In a battery cell tester, each round cell stands between a sprung probe below and a fixed contact above. This contact takes the charge and discharge current from the cell's plus pole. A spring pin in its middle measures the voltage separately.

Datum: the underside of the circuit board above, on the pin's axis.

- Current: 3 A continuously, into a gold-plated copper ring round the pin on the board.
- Spring pin: barrel 2.4 mm in diameter, down to 5.5 mm. Its 1.5 mm tip reaches 7.6 mm when free and can retreat 1 mm.
- Contact and pin may meet only through the cell.
- A PEEK bush centres the contact on the barrel: bore 2.5, body 4.08 x 2.5 long, flange 6.7 x 1 mm toward the board.
- Load: 12 N upward from the cell.
- Cells are swung in from the side by hand, many times a day.
- Free room: 8 mm round the axis.
- Indoor air up to 35 °C; 24,000 a year.

The height follows from the pin. With the contact's face 7 mm below the board, a cell pushes the tip back 0.6 mm of its 1 mm and then rests on the contact. Below 6.6 mm the pin would bottom first and hold the cell off.

The part is round with a stepped bore, so I turn it from free-cutting brass. Gold plating keeps the face free of oxide.

It is soldered to the board by a ring 7 to 10 mm in diameter, about 40 mm². The cell's 12 N presses this joint together at 12 / 40 = 0.3 MPa.

The recess inside the ring is 1.2 mm deep. The bush's 1 mm flange therefore stays 0.2 mm clear of the board, and the contact seats on its solder. The bush is pressed into a 4 mm bore, which leaves 0.8 mm round the pin's barrel and ends 0.5 mm below it. The last millimetre narrows to 2.5 mm, still 0.5 mm clear of the tip all round.

A 0.8 mm chamfer on the lower rim leads the cell in.

CAD program (build123d, mm):

```python
"""Upper contact. Carries the current only; a probe bush centres it on the spring pin that senses the voltage."""

from build123d import *

PLUNGER_BORE = 4
BUSH_BORE = 2.5
BUSH_FLANGE_T = 1
CONTACT_D, CONTACT_H, CONTACT_CHAMFER = 10, 7, 0.8
CONTACT_RECESS, CONTACT_RECESS_H, CONTACT_WELL = 7, BUSH_FLANGE_T + 0.2, 6


def half_section(*corners):
    """The half section of a round piece, from (diameter, height) corners."""
    with BuildSketch(Plane.XZ) as section:
        Polygon(*[(d / 2, z) for d, z in corners], align=None)
    return section.sketch


with BuildPart() as contact:
    revolve(half_section(
        (BUSH_BORE, -CONTACT_H), (CONTACT_D, -CONTACT_H), (CONTACT_D, 0), (CONTACT_RECESS, 0), (CONTACT_RECESS, -CONTACT_RECESS_H),
        (PLUNGER_BORE, -CONTACT_RECESS_H), (PLUNGER_BORE, -CONTACT_WELL), (BUSH_BORE, -CONTACT_WELL)))
    chamfer(contact.edges().group_by(Axis.Z)[0].sort_by(SortBy.RADIUS)[-1], CONTACT_CHAMFER)  # the cell's lead-in

result = contact.part
```
